The rear end of a robot joint, 152 mm across, needs a lid over its circuit boards. People work beside the robot and may bump into it, and it must keep IP54. The lid rests on three posts with M3 threads, 66 mm from the axis at 60°, 180° and 300°; their tops are the datum plane. Its edge presses on a rubber seal whose face slants by 17°: 2.2 mm below the datum at the flank at 0°, and 48.7 mm below it at the opposite flank. The seal's lip stands 1.5 mm up inside the lid's edge. Service staff take the lid off to reach the boards, or to free the brake by hand. With two in each robot, 1,600 are needed a year.

A thin shell with a slanted edge, wanted 1,600 times a year, is a clear case for injection moulding. PC-ABS takes knocks well. The wall is 2.5 mm, and the flank has 1° of draft.

Three notches, 8 mm wide and open to the side, bring the wall down onto the posts. Their floors are 7 mm below the top, so the screw heads lie sunk where nobody catches on them, and each screw clamps plastic straight onto metal. The same three screws squeeze the seal through the shell's edge. They go in without threadlocker, which would crack this plastic.

The top edge is rounded with 10 mm for people who bump into it. Inside, the wall follows the outside, so the seal's lip finds an even face all round. A shallow round recess and a ring groove mark the top.

CAD program (build123d, mm):

```python
"""Shoulder cover. The datum plane on the posts' tops lies at Z = 172.5, and the lid's top at Z = 182."""

from functools import cache
from math import hypot
from build123d import *

class Sizes:
    def __init__(self, **sizes):
        self.__dict__.update(sizes)


def table(**rows):
    """One set of named sizes for each column."""
    return [Sizes(**dict(zip(rows, column))) for column in zip(*rows.values())]


CLEARANCE = {2: 2.4, 3: 3.4, 4: 4.5, 5: 5.5, 6: 6.6, 8: 9, 10: 11}
SHOULDER_COLLAR, ELBOW_COLLAR, WRIST_COLLAR, ARM_ROOT_COLLAR, ARM_TOP_COLLAR, FOREARM_COLLAR = table(
    d=(148, 118, 86, 134, 114, 92),
    ring=(4, 4, 3, 0, 0, 0),  # width of the bright seam ring
    high=(15, 15, 11.5, 12.5, 12.5, 12.5),
    bore=(137, 107, 77, 123, 103, 81),
    seat=(2, 2, 2, -3, -3, -3),
    screw=(4, 4, 3, 4, 4, 4),
    screw_length=(12, 10, 8, 12, 12, 12),
    screws=(16, 12, 8, 18, 12, 12),
    screw_z=(9, 9, 6.8, 5.7, 5.7, 5.7),
)
LARGE, SMALL = table(
    name=("Large", "Small"),
    disc_d=(72, 52),
    wave_bore=(61, 44),
    plate_d=(78, 58),
    plate_bore=(60, 46),
    lug_root=(26, 14),
    ring_d=(65, 51),
    ring_bore=(43, 29),
    pin_r=(26.5, 19),
    lever_half=(31, 24),
    pivot_x=(-35, -24),
    solenoid_x=(43, 29.5),
    ratchet_seat=(35, 25),
    groove_d=(33, 23.9),  # DIN 471
    clip_thick=(1.5, 1.2),
    clutch=(True, False),  # the ratchet can slip on the shaft
    tube_d=(26.9, 16),
    tube_bore=(20, 12),
    journal=(25, 15),  # at both ends of the centre tube
    tube_bearing_d=(32, 21),  # ISO 15 series 617
    tube_bearing_grams=(7, 4),
    bush_d=(22, 13),
    motor_ring_floor=(0, 1.4),  # the small ring's tracks reach in over the shaft's end
    code_ring_d=(65, 34),
    pole_pairs=(64, 32),  # of the outer track, with poles 1.5 wide; the inner track has one pair less
    post_r=(52, 36.5),
    post=(18, 16),
    board_d=(112, 81),
    board_flat=(38, 27),
    tie_x=((31, -25), (21, -16.5)),  # tie mounts at the cable way and at the centre tube
    tie_high=(14, 8),
    encoder_y=(20, 14),
    bus_amps=(12, 5),
)
SHOULDER, ELBOW, WRIST = table(
    name=("Shoulder", "Elbow", "Wrist"),
    collar=(SHOULDER_COLLAR, ELBOW_COLLAR, WRIST_COLLAR),
    brake=(LARGE, LARGE, SMALL),
    d=(152, 122, 90),
    length=(182, 146, 111),
    port_z=(92, 74, 57),
    rim_z=(168, 133, 101.5),  # slanted rim, on the port's side
    crown=(10, 8, 5),  # radius of the cover's edge
    cover_wall=(2.5, 2.5, 2),
    cover_screw_r=(66, 52, 36.5),
    cover_post=(70, 20, 9),
    rear_bore=(143, 113.6, 82.6),
    gear=(32, 25, 17),  # size of the strain wave gear
    ratio=(120, 100, 100),
    gear_torque=((281, 459, 892), (140, 204, 369), (51, 70, 143)),  # N m of the high-torque series: mean, repeated peak, momentary
    rated=(281, 140, 39),  # N m that gear and motor both give without end
    peak=(353, 157, 54),  # N m at the drive's current limit
    moment=(580, 258, 124),  # N m that the crossed rollers bear
    gear_grams=(3100, 1440, 630),
    gear_d=(142, 110, 80),
    gear_from=(21, 20, 15.5),
    gear_to=(52, 44, 34.5),
    gear_circle=(132, 102, 74),
    gear_screws=(12, 12, 12),
    gear_screw_length=(45, 35, 30),
    screw=(5, 4, 3),
    output_z=(9, 9, 7.5),
    output_d=(110, 85, 60),
    output_circle=(100, 77, 54),
    output_screws=(16, 16, 16),
    output_screw_length=(16, 16, 12),
    teeth_d=(82, 64, 44),
    roller_d=(112, 87, 62),
    input_d=(45, 35, 25),
    input_bore=(36, 29, 19),
    press=(0.06, 0.05, 0.04),  # of motor shaft and centre tube
    swell=(0.04, 0.03, 0.02),  # the rotor's seat grows by this as the motor shaft is pressed on, and is turned that much smaller
    bearing_d=(58, 47, 37),  # ISO 15 series 618
    bearing_grams=(40, 29, 22),
    seat_z=(57, 48, 37.5),
    stator_d=(110, 85, 65),
    air_gap_d=(72, 56, 40),
    rotor_bore=(51, 40, 29),
    stack=(22, 19, 12),
    winding=(7, 5, 4),
    motor_torque=((3.4, 8), (1.9, 4.5), (0.6, 1.5)),  # N m, lasting and peak
    motor_constant=(0.21, 0.16, 0.16),  # N m an ampere; 44 V or less between the leads at full speed
    motor_grams=(1250, 630, 250),
    shelf_z=(102.5, 85, 65),
    wave_thick=(0.8, 0.7, 0.4),
    wave_force=(240, 160, 57),  # N, squeezed by 1 mm
    slip_torque=(4, 2.7, 0.7),  # N m at the brake disc, with a friction of 0.35 on the lining and 0.15 on the washer
)
COVER_SLANT = 17
SEAL_LEAST = 2.3
NOTCH_WIDTH = 8
BADGE_DEPTH, BADGE_GROOVE = 0.5, (3, 0.5)
POST_ANGLE = 60
HEAVY_SHEET = 2.5
BOARD_THICK = 1.6
BOARD_POST = 7
UNDER = (Align.CENTER, Align.CENTER, Align.MAX)


def chamfered(corners):
    """(radius, z) points from (diameter, z) corners; a third number chamfers that corner."""
    points = []
    for before, (d, z, *size), after in zip(corners[-1:] + corners[:-1], corners, corners[1:] + corners[:1]):
        for other in (before, after) if size else ():
            share = size[0] / hypot((other[0] - d) / 2, other[1] - z)
            points.append((d / 2 + share * (other[0] - d) / 2, z + share * (other[1] - z)))
        if not size:
            points.append((d / 2, z))
    return points


def half_section(corners):
    with BuildSketch(Plane.XZ) as sketch:
        Polygon(*chamfered(corners), align=None)
    return sketch.sketch


def around(diameter, count, z=0, start=0):
    return [Rot(0, 0, start + 360 * k / count) * Pos(diameter / 2, 0, z) for k in range(count)]


def cover_plane(joint):
    return Plane(Pos(joint.d / 2, 0, joint.rim_z + SEAL_LEAST) * Rot(0, -COVER_SLANT, 0))


def posts(radius, z):
    return around(2 * radius, 3, z, POST_ANGLE)


def cover_post_z(joint):
    """The cover's posts stand on the drive board, or beside it on the shelf where the housing is wider."""
    return joint.shelf_z + (drive_board_z(joint.brake) + BOARD_THICK) * (joint.cover_screw_r == joint.brake.post_r)


@cache
def cover_form(joint, inset):
    """The cover's outside, or with its wall as inset the room inside it, before the slanted cut."""
    low, top = joint.shelf_z, joint.length - inset
    radius, floor = joint.d / 2 + 0.3 - inset, cover_post_z(joint) + joint.cover_post + joint.cover_wall - inset
    badge = joint.cover_screw_r - NOTCH_WIDTH
    with BuildPart() as form:
        with BuildSketch(Plane.XY.offset(low)):
            Circle(radius)
        extrude(amount=top - low, taper=1)
        fillet(form.edges().sort_by(Axis.Z)[-1], joint.crown - inset)
        with Locations((0, 0, top)):
            Cone(badge - 1, badge, BADGE_DEPTH, align=UNDER, mode=Mode.SUBTRACT)
        if not inset:
            (width, depth), rim, face = BADGE_GROOVE, 2 * (badge - 1), top - BADGE_DEPTH
            revolve(half_section([(rim, face), (rim - 2 * width, face), (rim - 2 * width + 2, face - depth), (rim - 2, face - depth)]), mode=Mode.SUBTRACT)
        with BuildSketch(Plane.XY.offset(floor)):
            with PolarLocations(joint.cover_screw_r + 10, 3, POST_ANGLE):
                SlotCenterToCenter(20, NOTCH_WIDTH + 2 * inset)
        extrude(amount=top - floor + 1, taper=-3, mode=Mode.SUBTRACT)
        if inset and joint is WRIST:  # the thinnest wall
            fillet(form.edges(Select.NEW), joint.cover_wall / 2)
    return form.part


def encoder_board_z(brake):
    return HEAVY_SHEET + brake.post


def drive_board_z(brake):
    return encoder_board_z(brake) + BOARD_THICK + BOARD_POST


joint = SHOULDER

with BuildPart() as cover:
    add(cover_form(joint, 0))
    add(cover_form(joint, joint.cover_wall), mode=Mode.SUBTRACT)
    split(bisect_by=cover_plane(joint), keep=Keep.TOP)
    with Locations(*posts(joint.cover_screw_r, joint.length)):
        Hole(CLEARANCE[3] / 2)

result = cover.part
```
